- Job: the smooth outer head and body of a toy floor robot. It carries keys, ears, eyes and speaker.
- Datum: floor z = 0, x = 0 on the middle line, +y to the tail. All mm.
- Base below: lip top at z 8.5. Towers for 2.6 × 8 tapping screws meet the shell at (±40.5, −13, 23) and (±21.4, 47.6, 14.5). The battery door's M2.5 nut lies in an open trap at (−35, −24.5), top at z 11, and the shell keeps it in.
- Keys, tops at z 56, flanges stopped at z 47: 12 round at (0, 10) and (±17.7, −7.7); four arrows round (0, 10), reaching 21.8 out.
- Key board: top at z 42.4, four 2 mm screws at (±9.2, 0.8) and (±11.3, 21.3). A 1 mm dome mat lies on it.
- Speaker: 28 across, front at (0, −32, 43). Its clamp meets the shell at (±18.8, −32, 37), with two 2 mm screws.
- Eyes: 6 across at (±22.6, −52.5, 32.2), facing forward. Behind each an upright eye board, 12 wide and 1 thick, at y −41 to −40, shoulders at z 31.2.
- Ear tongues: 12 × 7.2, at x ±27.8 to ±39.8, y −23.5, feet at z 33 and 26. A 2.6 × 8 tapping screw at x ±31 holds each from below.
- Loads: 110 N on crown or forehead, 90 N on an ear, 70 N down on the key board, 850 mm drop.
- Room: 140 × 125 × 70.
- No fastener visible from above.
- 50,000 a year.

One moulding gives a head with no seam or screw. ABS takes knocks and a polished surface. The dome's wall is 2 mm, and most of what hangs from it is thinner or cored.

Key openings, grille, ear sockets and bosses run along z, so core and cavity form them without slides. The eyes face forward and need two slides.

Sleeves with 1.1 walls reach down to z 47. They guide the keys with 0.2 play and stop their flanges. The speaker sounds through 67 holes of 1.8.

For 110 N on the head, eight skirt ribs end at z 8.6, 0.1 above the base's lip, and pass the load on after a slight give. Each ear socket has 1.2 walls and a 1.8 floor. Four sloping gussets spread the pull of 90 N over the dome. Four bosses carry a thumb's 70 N from the key board.

The case screws enter drafted pilots of about 2.05 from below, out of sight.

CAD program (CadQuery, mm):

```python
"""Shell."""

import math
import cadquery as cq


def sin(degrees):
    return math.sin(math.radians(degrees))


def cos(degrees):
    return math.cos(math.radians(degrees))


def tan(degrees):
    return math.tan(math.radians(degrees))


def toward(start, distance, angle):
    return start[0] + distance * cos(angle), start[1] + distance * sin(angle)


SIDES = 1, -1
DRAFT, DEEP_DRAFT = 0.5, 0.75
BIG_PILOT = 2.05
BIG_CLEAR = 2.9
BIG_BOSS = 5.4
SMALL_PILOT = 1.6
SMALL_BOSS = 4.4
RIM_Z, CROWN_Z, CROWN_Y = 4.3, 54.2, -3
GUIDE_Z = (RIM_Z, 19, 25, 40, 51, CROWN_Z, CROWN_Z)
GUIDE_SIDE = (51.4, 51, 52, 44, 36, 17, 0)
GUIDE_NOSE = (-66, -65.6, -64, -61, -47, -35, CROWN_Y)
GUIDE_TAIL = (60, 59.6, 55, 57, 55, 23, CROWN_Y)
FULLNESS, EGG = 0.03, 0.08
WALL = 2
LIP_SEATS, LIP_SEAT_T, LIP_SEAT_GAP = (-82, -62, -38, 15), 1.1, 0.1  # ribs in the skirt that bear on the base's lip, by their angle in plan
GRILLE_Y, GRILLE_PITCH, GRILLE_HOLE, GRILLE_RINGS = -32, 3, 1.8, (6, 14, 20, 26)
EAR_Y = -23.5
TONGUE_IN, TONGUE_STEP, TONGUE_OUT, TONGUE_FOOT, TONGUE_TOE = 27.8, 35.2, 39.8, 33, 26  # the ear's stepped tongue, which stands in a socket of the shell
TONGUE_T = 7.2
TONGUE_PLAY = 0.08
SOCKET_WALL = 1.3
SOCKET_FLOOR = 1.8
STEM_W = 6.4
STEM_X, STEM_SEAT = TONGUE_IN + STEM_W / 2, TONGUE_FOOT - SOCKET_FLOOR
SOCKETS = [(TONGUE_IN, TONGUE_STEP, TONGUE_FOOT), (TONGUE_STEP, TONGUE_OUT, TONGUE_TOE - 0.4)]  # from, to, floor; the toe and its gate stay clear
EAR_GUSSETS, GUSSET_SLOPE = [(28.5, 32, -14), (28.5, 32, 27), (35, 25.5, -14), (35, 25.5, 27)], 30  # x, lowest z, reach along y
EYE_X, EYE_Y, EYE_Z, EYE_D, EYE_LEAN = 22.6, -52.5, 32.2, 6, 45
LENS_SEAT = 2.9
EYE_BOARD_Y = -40
EYE_BOARD_T = 1
EYE_BOARD_W = 12
EYE_BOARD_FOOT = 24.2
EYE_BOARD_SHOULDER = 31.2
KEYS_Y = 10
KEY_TOP = 56
KEY_PLAY = 0.2
ROUND_KEY_D, ROUND_KEY_OUT = 12, 25
ARROW_TAIL, ARROW_NECK, ARROW_TIP, ARROW_SHANK, ARROW_ANGLE, ARROW_R = 9.5, 13.1, 22.2, 7.9, 37.5, 0.7
ARROW_TURNS = {"forward key": -90, "left key": 0, "back key": 90, "right key": 180}
ROUND_KEYS = {"start key": (0, KEYS_Y), "clear key": toward((0, KEYS_Y), ROUND_KEY_OUT, -45), "action key": toward((0, KEYS_Y), ROUND_KEY_OUT, -135)}
SLEEVE_Z = 47
SLEEVE_WALL = 1.1
ROUND_TURNS = {"start key": 45, "clear key": 135, "action key": 45}  # the side of each key's locating rib
LOCATING_RIB_W, LOCATING_RIB_H = 1.2, 2.2
KEY_BOARD_TOP = 42.4
MAT_T = 1
MAT_TOP = KEY_BOARD_TOP + MAT_T
KEY_BOARD_SCREWS = [toward((0, KEYS_Y), out, angle) for out, angle in ((13, -45), (13, -135), (16, 45), (16, 135))]
MAT_PILOT_D = 3.5
SPEAKER_D = 28
SPEAKER_TOP = 43
SPEAKER_H = 5
SPEAKER_RIM = 2.2
PAD_T = 1.5
PAD_SQUEEZE = 0.5
CLAMP_X = 18.8
CLAMP_TOP = SPEAKER_TOP - SPEAKER_H - PAD_T + PAD_SQUEEZE
LIP_Z = 8.5
CASE_SCREWS = [(side * x, y, face, cored) for x, y, face, cored in ((40.5, -13, 23, 33), (21.4, 47.6, 14.5, 32)) for side in SIDES]  # tower and boss meet at face
WELL_Y = -24.5
DOOR_SCREW_X = -35
NUT_Z = 9
NUT_TOP = NUT_Z + 2


def post(d, x, y, z0, z1, draft=DRAFT):
    start, way, height = cq.Vector(x, y, z0), cq.Vector(0, 0, math.copysign(1, z1 - z0)), abs(z1 - z0)
    if draft:
        return cq.Solid.makeCone(d / 2, d / 2 - height * tan(draft), height, start, way)
    return cq.Solid.makeCylinder(d / 2, height, start, way)


def rib(x0, x1, y0, y1, z0, z1, r=0, draft=DRAFT):
    plane = cq.Plane(((x0 + x1) / 2, (y0 + y1) / 2, z0), (1, 0, 0), (0, 0, z1 - z0))
    sketch = cq.Sketch().rect(abs(x1 - x0), abs(y1 - y0))
    if r:
        sketch = sketch.vertices().fillet(r).reset()
    return cq.Workplane(plane).placeSketch(sketch).extrude(abs(z1 - z0), taper=draft).val()


def block(x0, x1, y0, y1, z0, z1):
    return rib(x0, x1, y0, y1, z0, z1, draft=0)


def pilot(d, x, y, z0, z1):
    """A drafted pilot hole for a screw, d across halfway down its thread."""
    return post(d + 0.05, x, y, z0, z1, DEEP_DRAFT)


def lead_in(d, x, y, z, way, size=0.3):
    """The chamfer at the mouth of a hole that runs from z along way."""
    return post(d + 2 * size, x, y, z, z + way * (size + 0.1), 45)


def guide(poles, t):
    n = len(poles) - 1
    return sum(math.comb(n, i) * t**i * (1 - t) ** (n - i) * pole for i, pole in enumerate(poles))


def plan_point(angle, inset, t=0.0):
    """A point of the shell's level section at t along the guides (0 at the rim, 1 at the crown), inset from the outside."""
    nose, tail = guide(GUIDE_NOSE, t), guide(GUIDE_TAIL, t)
    across = guide(GUIDE_SIDE, t) * (1 - inset / GUIDE_SIDE[0])
    along = (tail - nose) * (0.5 - inset / (GUIDE_TAIL[0] - GUIDE_NOSE[0]))
    full = 1 + FULLNESS * sin(2 * angle) ** 2
    return across * full * cos(angle) * (1 + EGG * sin(angle)), (nose + tail) / 2 + along * full * sin(angle)


def plan(inset, t=0.0):
    z = RIM_Z + (guide(GUIDE_Z, t) - RIM_Z) * (1 - inset / (CROWN_Z - RIM_Z))
    points = [cq.Vector(*plan_point(angle, inset, t), z) for angle in range(90, 450, 15)]
    return cq.Wire.assembleEdges([cq.Edge.makeSpline(points, periodic=True, parameters=list(range(len(points) + 1)))])


def dome(inset=0.0):
    """The solid dome. Its last section lies inside the opening of the forward key."""
    return cq.Solid.makeLoft([plan(inset, 0.985 * k / 14) for k in range(15)])


def arrow(grow=0.0, inset=0.0):
    """An arrow that points along +x from the middle of the cross; its tail is hollowed round the start key.

    The grown outline, corners and all, is then drawn in by inset."""
    corner_r, neck_r = min(max(ARROW_R + grow, 0.4), 1.5) - inset, 0.4 + inset
    grow -= inset
    tip, neck, shank, tail = ARROW_TIP + grow / sin(ARROW_ANGLE), ARROW_NECK - grow, ARROW_SHANK / 2 + grow, ARROW_TAIL - grow
    barb, heel = (tip - neck) * tan(ARROW_ANGLE), math.sqrt(tail**2 - shank**2)
    outline = (
        cq.Workplane()
        .moveTo(heel, -shank)
        .lineTo(neck, -shank)
        .lineTo(neck, -barb)
        .lineTo(tip, 0)
        .lineTo(neck, barb)
        .lineTo(neck, shank)
        .lineTo(heel, shank)
        .threePointArc((tail, 0), (heel, -shank))
        .close()
    )

    def at_neck(vertex):
        x, y, _ = vertex.toTuple()
        return math.dist((x, abs(y)), (neck, shank)) < 0.01

    face = cq.Face.makeFromWires(outline.val())
    face = face.fillet2D(corner_r, [v for v in face.Vertices() if not at_neck(v)])
    face = face.fillet2D(neck_r, [v for v in face.Vertices() if at_neck(v)])
    return face.outerWire()


def arrow_prism(grow, z0, z1):
    """A drafted arrow, grown in full at z0."""
    start = arrow(grow).translate(cq.Vector(0, 0, z0))
    end = arrow(grow, abs(z1 - z0) * tan(DRAFT)).translate(cq.Vector(0, 0, z1))
    return cq.Solid.makeLoft([start, end], True)


def place(point, turn):
    return cq.Location(cq.Vector(*point), cq.Vector(0, 0, 1), turn)


def arrow_place(turn):
    return place((0, KEYS_Y), turn)


def round_place(key):
    return place(ROUND_KEYS[key], ROUND_TURNS[key])


def eye_axis(side):
    """z runs out of the eye along -y, and y the way that its face leans back."""
    return cq.Location(cq.Plane((side * EYE_X, EYE_Y, EYE_Z), (cos(EYE_LEAN), 0, -side * sin(EYE_LEAN)), (0, -1, 0)))


def behind_face(depth, size=24):
    """In the eye's own frame: what lies deeper than depth under its leaning face."""
    return block(-size / 2, size / 2, -size / 2, size / 2, -depth - size, -depth).rotate(cq.Vector(0, 0, 0), cq.Vector(1, 0, 0), -EYE_LEAN)


def eye_hole(side, reach=12):
    return post(EYE_D + 0.2 + 2 * reach * tan(DRAFT), 0, 0, reach, -12).cut(behind_face(LENS_SEAT)).moved(eye_axis(side))


def grille_holes():
    rings = [toward((0, GRILLE_Y), GRILLE_PITCH * (ring + 1), 360 * k / count) for ring, count in enumerate(GRILLE_RINGS) for k in range(count)]
    return [post(GRILLE_HOLE, x, y, SPEAKER_TOP, KEY_TOP, 0) for x, y in [(0, GRILLE_Y), *rings]]


def key_holes():
    arrow_hole = arrow_prism(KEY_PLAY, SLEEVE_Z, KEY_TOP)
    return [arrow_hole.moved(arrow_place(turn)) for turn in ARROW_TURNS.values()] + [post(ROUND_KEY_D + 2 * KEY_PLAY, x, y, SLEEVE_Z, KEY_TOP, DEEP_DRAFT) for x, y in ROUND_KEYS.values()]


def ear_sockets():
    half = TONGUE_T / 2 + TONGUE_PLAY
    sockets = []
    for side in SIDES:
        upper, lower = [
            rib(side * (x0 - TONGUE_PLAY - more), side * (TONGUE_OUT + TONGUE_PLAY + more), EAR_Y - half - more, EAR_Y + half + more, CROWN_Z, floor)
            for x0, _, floor in SOCKETS
            for more in [(CROWN_Z - floor) * tan(DRAFT)]
        ]
        sockets.append(upper.fuse(lower))
    return sockets


def stem_hole(side):
    return post(BIG_CLEAR, side * STEM_X, EAR_Y, STEM_SEAT, TONGUE_FOOT, 0)


def hanging_boss(d, x, y, z, top=CROWN_Z):
    """A boss under the dome, d across at its face."""
    return post(d + 2 * (top - z) * tan(DEEP_DRAFT), x, y, top, z, DEEP_DRAFT)


def hanging_rib(x0, x1, y0, y1, z, top=CROWN_Z, r=0):
    more = (top - z) * tan(DRAFT)
    return rib(min(x0, x1) - more, max(x0, x1) + more, min(y0, y1) - more, max(y0, y1) + more, top, z, r)


def ear_gusset(x, z, reach):
    """A rib from an ear's socket along y, whose lower edge rises from z at the socket to the dome at reach."""
    way, half = math.copysign(1, reach), TONGUE_T / 2 + SOCKET_WALL
    flank = (
        cq.Workplane("YZ", origin=(x - 2, 0, 0))
        .moveTo(EAR_Y + way * half / 2, z)
        .lineTo(EAR_Y + way * half, z)
        .lineTo(EAR_Y + reach, z + (abs(reach) - half) * tan(GUSSET_SLOPE))
        .lineTo(EAR_Y + reach, CROWN_Z)
        .lineTo(EAR_Y + way * half / 2, CROWN_Z)
        .close()
        .extrude(4)
    )
    return hanging_rib(x - 0.55, x + 0.55, EAR_Y, EAR_Y + reach + way, z - 1).intersect(flank.val())


def shell_room():
    """The shell's inside: the inner dome, less all that hangs from it."""
    room = dome(WALL)
    # flat seats for the lenses' flanges
    lens_seat = behind_face(-4).cut(behind_face(LENS_SEAT, 30))
    room = room.cut(*[lens_seat.moved(eye_axis(side)) for side in SIDES])
    # sleeves that guide the keys
    sleeve_grow = KEY_PLAY + SLEEVE_WALL + (CROWN_Z - SLEEVE_Z) * tan(DRAFT)
    sleeve = arrow_prism(sleeve_grow, CROWN_Z, SLEEVE_Z).cut(post(2 * ARROW_TAIL + 2, 0, 0, CROWN_Z + 1, SLEEVE_Z - 1, -DRAFT))
    room = room.cut(*[sleeve.moved(arrow_place(turn)) for turn in ARROW_TURNS.values()])
    notch = block(0, ROUND_KEY_D, -LOCATING_RIB_W / 2 - KEY_PLAY, LOCATING_RIB_W / 2 + KEY_PLAY, SLEEVE_Z, SLEEVE_Z + LOCATING_RIB_H + 0.3)
    round_sleeve = hanging_boss(ROUND_KEY_D + 2 * (KEY_PLAY + SLEEVE_WALL), 0, 0, SLEEVE_Z).cut(notch)
    room = room.cut(*[round_sleeve.moved(round_place(key)) for key in ROUND_KEYS])
    # bosses of the key board, with pilots through the dome mat
    room = room.cut(*[
        hanging_boss(SMALL_BOSS - 0.2, x, y, MAT_TOP)
        .fuse(post(MAT_PILOT_D, x, y, MAT_TOP, KEY_BOARD_TOP, 0))
        .cut(pilot(SMALL_PILOT, x, y, KEY_BOARD_TOP, KEY_BOARD_TOP + 8))
        for x, y in KEY_BOARD_SCREWS
    ])
    # speaker seat with three locating lugs, and the bosses of its clamp
    ring = hanging_boss(SPEAKER_D + 0.6, 0, GRILLE_Y, SPEAKER_TOP).cut(post(SPEAKER_D - 1.8, 0, GRILLE_Y, SPEAKER_TOP, CROWN_Z + 1, DEEP_DRAFT))
    lug = hanging_rib(SPEAKER_D / 2 + 0.2, SPEAKER_D / 2 + 1.3, -1.5, 1.5, SPEAKER_TOP - SPEAKER_RIM)
    room = room.cut(ring.fuse(*[lug.moved(place((0, GRILLE_Y), angle)) for angle in (-90, 40, 140)]))
    room = room.cut(*[
        hanging_boss(SMALL_BOSS, side * CLAMP_X, GRILLE_Y, CLAMP_TOP).cut(pilot(SMALL_PILOT, side * CLAMP_X, GRILLE_Y, CLAMP_TOP, CLAMP_TOP + 7))
        for side in SIDES
    ])
    # sockets of the ears, with ribs that spread a tug at the ear over the dome
    half = TONGUE_T / 2 + SOCKET_WALL
    for side in SIDES:
        room = room.cut(*[
            hanging_rib(side * (x0 - SOCKET_WALL), side * (TONGUE_OUT + SOCKET_WALL), EAR_Y - half, EAR_Y + half, floor - SOCKET_FLOOR, r=1.2)
            for x0, _, floor in SOCKETS
        ])
        room = room.cut(*[ear_gusset(side * x, floor, y) for x, floor, y in EAR_GUSSETS])
    # ribs that seat the skirt on the base's lip
    seat = hanging_rib(0, 2 * WALL, -LIP_SEAT_T / 2, LIP_SEAT_T / 2, LIP_Z + LIP_SEAT_GAP, 30)
    room = room.cut(*[seat.moved(place(plan_point(turn, 2 * WALL), turn)) for angle in LIP_SEATS for turn in (angle, 180 - angle)])
    # a rib that keeps the door's nut in its trap, and a notch that clears the base's gate
    clear = DOOR_SCREW_X - 1.7
    keeper = hanging_rib(-GUIDE_SIDE[0], clear, WELL_Y - 0.45, WELL_Y + 0.45, NUT_TOP + 0.3, 32)
    room = room.cut(keeper.fuse(hanging_rib(clear - 1.1, clear, WELL_Y - 1.6, WELL_Y + 1.6, NUT_TOP + 0.3, 32)))
    room = room.fuse(rib(-2.5, 2.5, GUIDE_NOSE[0] + WALL - 0.6, GUIDE_NOSE[0] + 2 * WALL, RIM_Z, RIM_Z + 1.6))
    # slotted posts for the eye boards
    edge, front = EYE_BOARD_W / 2, EYE_BOARD_Y - EYE_BOARD_T
    for side in SIDES:
        x = side * EYE_X
        slot = rib(x - edge - 0.2, x + edge + 0.2, front - 0.15, EYE_BOARD_Y + 0.15, EYE_BOARD_FOOT + 2, EYE_BOARD_SHOULDER)
        room = room.cut(*[
            hanging_rib(x + way * (edge - 1), x + way * (edge + 1.2), front - 1.1, EYE_BOARD_Y + 1.1, EYE_BOARD_FOOT + 2, 46).cut(slot)
            for way in SIDES
        ])
    # bosses of the case screws
    room = room.cut(*[
        hanging_boss(BIG_BOSS - 0.4, x, y, face, 42).cut(pilot(BIG_PILOT, x, y, face, cored), lead_in(BIG_PILOT, x, y, face, 1))
        for x, y, face, cored in CASE_SCREWS
    ])
    return room.clean()


shell = dome().cut(shell_room())
shell = shell.cut(*key_holes())
shell = shell.cut(*grille_holes())
shell = shell.cut(*[eye_hole(side) for side in SIDES])
shell = shell.cut(*ear_sockets(), *[stem_hole(side) for side in SIDES])

result = cq.Workplane(obj=shell.clean())
```
